Connect a post in the glass foot of a power tube to the rod of its suppressor grid. Heights are from the top of the glass bead round the post.

- Post: 0.8 mm across, upright, ending at 4.5 mm.
- Rod: 1.2 mm across, parallel to the post and 3.5 mm from it, centre to centre. Its foot is at 10.8 mm.
- A mica spacer crosses the rod at 17.8 mm; stay below it.
- Both joints are spot welds. Welding heat must stay 2 mm off the glass, and nothing may be bent once the part is on the post.
- The rod's position varies a little from tube to tube.
- Load: up to 1 N along the rod in a knock; the current is negligible.
- Hot vacuum.
- 200,000 a year.

Round 304 wire, 0.8 mm thick like the post, is cut and bent on a wire former before welding, so no bending force reaches the glass.

The wire starts 2 mm above the bead and laps the post for 2.5 mm. It runs up to a bend at 11.8 mm, crosses over 2.7 mm sideways while rising 1.5 mm, and runs up again beside the rod to 16.3 mm. That leaves about 2 mm of straight wire for the second weld and 1.5 mm below the spacer.

Both bends lie in one plane and share a 1.5 mm radius, so one tool makes them. The upper end stands 3.5 mm from the post's axis: swinging the lead round the post brings it against the side of the rod and takes up the variation. A knock of 1 N over the 2.7 mm offset gives about 54 MPa.

The model, in CadQuery:

```python
"""Suppressor lead. The post's axis is x = y = 0, and the top of its glass bead is at z = 23."""

import math

import cadquery as cq

POST_TOP = 27.5
MICA_Z = 40.8
LEAD_D, LEAD_R = 0.8, 1.5
LEAD_Z = POST_TOP - 2.5

knee, reach, shoulder, top = MICA_Z - 6, 3.5, MICA_Z - 4.5, MICA_Z - 1.5

# Both bends turn by the same angle, so they share their tangent lengths
bend = math.atan2(reach - LEAD_D, shoulder - knee)
setback = LEAD_R * math.tan(bend / 2)
dx, dz = setback * math.sin(bend), setback * math.cos(bend)

path = (
    cq.Workplane("XZ")
    .moveTo(LEAD_D, LEAD_Z)
    .lineTo(LEAD_D, knee - setback)
    .tangentArcPoint((LEAD_D + dx, knee + dz), relative=False)
    .lineTo(reach - dx, shoulder - dz)
    .tangentArcPoint((reach, shoulder + setback), relative=False)
    .lineTo(reach, top)
)

result = (
    cq.Workplane("XY", origin=(LEAD_D, 0, LEAD_Z))
    .circle(LEAD_D / 2)
    .sweep(path)
)
```
